Needed: the gear that pulls a robot's carriage along its floor track, 300 a year. Heights are from its lower face.

- Rack: module 4, straight teeth, 20°, 40 mm high and level with the gear; its pitch line is 48 mm from the gear's axis.
- Gearbox shaft: 40.02 mm across and 42 mm long, from a 50 mm shoulder above the gear. Its key is 12 x 8 mm, stands 3 mm out of the shaft and is 36 mm long.
- Force at the teeth: 5.3 kN running, 12 kN peak, in both directions.
- Speed: 300 rpm at full travel speed.
- A felt gear meshes with it and keeps it greased.
- Two-shift duty among chips and coolant mist.

With its pitch line 48 mm from the axis, module 4 gives 24 teeth. The gear is as wide as the rack, 40 mm.

At 12 kN the teeth bend at about 12,000 / (40 x 4 x 0.34) = 220 MPa, always on the same few teeth while the rack spreads its wear. So I choose 16MnCr5, hobbed and case hardened 0.7 mm deep: hard flanks over a tough core.

The peak torque is 12 kN x 48 mm = 576 N m and reverses at every stop. A key alone would hammer loose. The bore is therefore ground to 39.97 mm and the gear goes on warm. The 0.05 mm of interference grips with about 100 MPa and passes some 1,100 N m at a friction of 0.12; the key is a reserve. Between keyway and tooth root 19.7 mm of steel remain. The gear is a plain disc without a hub, since the shaft's 42 mm leave no length for one.

The model, in CadQuery:

```python
"""Track pinion."""

import math
import cadquery as cq

KEYS = {14: (5, 5, 3), 19: (6, 6, 3.5), 22: (6, 6, 3.5), 25: (8, 7, 4), 30: (8, 7, 4), 32: (10, 8, 5), 36: (10, 8, 5), 40: (12, 8, 5), 50: (14, 9, 5.5)}  # DIN 6885 by shaft: width, height, depth in the shaft
KEY_PLAY = 0.08
SHRINK = 0.03  # a gear that is shrunk onto a bought shaft has its bore this much under size
RACK_MODULE = 4
RACK_BAR = 40
TRACK_PINION = 24
BACKLASH = 0.04  # of each gear, in modules


def keyway_top(shaft):
    return shaft / 2 + KEYS[shaft][1] - KEYS[shaft][2] + 0.3


def keyed_bore(shaft, length, under=0.0):
    keyway = cq.Workplane("XY").box(keyway_top(shaft), KEYS[shaft][0] + KEY_PLAY, length, centered=(False, True, False))
    return cq.Workplane("XY").circle((shaft - under) / 2).extrude(length).union(keyway)


def flank(module, teeth, backlash):
    """(radius, half angle of the tooth) up an involute flank of 20 degrees."""
    pitch, involute = module * teeth / 2, lambda a: math.tan(a) - a
    base = pitch * math.cos(math.radians(20))
    start, tip = max(base, pitch - 1.05 * module), pitch + module
    half = (math.pi * module / 2 - backlash) / (2 * pitch) + involute(math.radians(20))
    return [(r, half - involute(math.acos(min(base / r, 1)))) for r in (start + (tip - start) * (k / 5) ** 1.5 for k in range(6))]


def spur(module, teeth, length):
    """Spur teeth, with one on +x and the roots as the hob leaves them."""
    side, root = flank(module, teeth, BACKLASH * module), module * (teeth / 2 - 1.25)
    (start, half), foot = side[0], min(root + 0.4 * module, side[0][0])
    step = 2 * math.pi / teeth

    def at(r, a):
        return (r * math.cos(a), r * math.sin(a))

    profile = cq.Workplane("XY").moveTo(*at(start, -half))
    for k in range(teeth):
        a = k * step
        up, down = [at(r, a - h) for r, h in side], [at(r, a + h) for r, h in side[::-1]]
        profile = (
            profile.spline(up[1:], includeCurrent=True)
            .lineTo(*down[0])
            .spline(down[1:], includeCurrent=True)
            .lineTo(*at(foot, a + half))
            .lineTo(*at(root, a + half + 0.075 * step))
            .lineTo(*at(root, a + 0.925 * step - half))
            .lineTo(*at(foot, a + step - half))
            .lineTo(*at(start, a + step - half))
        )
    return profile.close().extrude(length)


result = spur(RACK_MODULE, TRACK_PINION, RACK_BAR).cut(keyed_bore(40, RACK_BAR, SHRINK))
```
